- Job: locate a removable battery on the steel floor of a delivery robot's chassis.
- Battery: 270 (across the robot) x 130 x 74 mm, 4.4 kg, edges rounded by 4. It rests on a foam pad of 264 x 126 x 5, squeezed to 3.4.
- Two steel straps hold it down. Their legs run down its two ends, 270 apart, each 0.3 from the pack, and also keep it from moving sideways.
- This part must stop it moving forward and back. A kerb blow slows the robot at about 21 m/s², which makes 93 N.
- A bulkhead stands 75 behind the battery's middle.
- The battery is lifted straight up for service.
- 30 a year; damp, inside the chassis.

Only fore and aft location is missing, so two lips are enough. I laser cut a 1.5 mm S235 sheet and bend up one lip along each long side; the floor is the same steel, so the tray is welded straight to it.

The lips stand 130.6 apart, 0.3 clear of the pack on each side, and are 20 high. The pack's underside lies at 4.9 on its pad, so they hold 15 mm of its side, well past the rounded edge. With 93 N at its top edge, a lip sees 93 x 17 on 100 mm³ = 16 MPa.

The tray is 266 long, 4 less than the pack, so the straps' legs pass its ends. Two windows of 84 x 76 take out 0.15 kg and leave a web of 40 between them. The ends stay open.

The part in build123d (millimetres):

```python
"""Battery tray."""

from math import radians, tan
from build123d import *

BATTERY = (270, 130, 74)
TRAY_T = 1.5
TRAY_LIP = 20
BATTERY_PLAY = 0.3
CUT = Mode.SUBTRACT


def folded(points, t, r=None):
    """The section of a sheet t thick that is bent along a middle line, with inside radius r."""
    points, middle = [Vector(p) for p in points], (r or t) + t / 2
    ways = [(b - a).normalized() for a, b in zip(points, points[1:])]
    faces = []
    for side in (t / 2, -t / 2):
        beside = lambda way: Vector(-way.Y, way.X) * side
        at, edges = points[0] + beside(ways[0]), []
        for corner, before, after in zip(points[1:], ways, ways[1:]):
            setback = middle * tan(radians(before.get_angle(after)) / 2)
            start, end = corner - before * setback + beside(before), corner + after * setback + beside(after)
            edges += [Edge.make_line(at, start)] if (start - at).length > 1e-6 else []
            edges.append(Edge.make_tangent_arc(start, before, end))
            at = end
        faces.append(edges + [Edge.make_line(at, points[-1] + beside(ways[-1]))])
    ends = [Edge.make_line(faces[0][k] @ u, faces[1][k] @ u) for k, u in ((0, 0), (-1, 1))]
    return Face(Wire(faces[0] + faces[1] + ends))


wall = BATTERY[1] / 2 + BATTERY_PLAY + TRAY_T / 2
with BuildPart() as tray:
    extrude(Plane.YZ * folded([(-wall, TRAY_LIP), (-wall, TRAY_T / 2), (wall, TRAY_T / 2), (wall, TRAY_LIP)], TRAY_T), BATTERY[0] / 2 - 2, both=True)
    with BuildSketch():
        with GridLocations(124, 0, 2, 1):
            RectangleRounded(84, 76, 10)
    extrude(amount=TRAY_T, mode=CUT)

result = tray.part
```
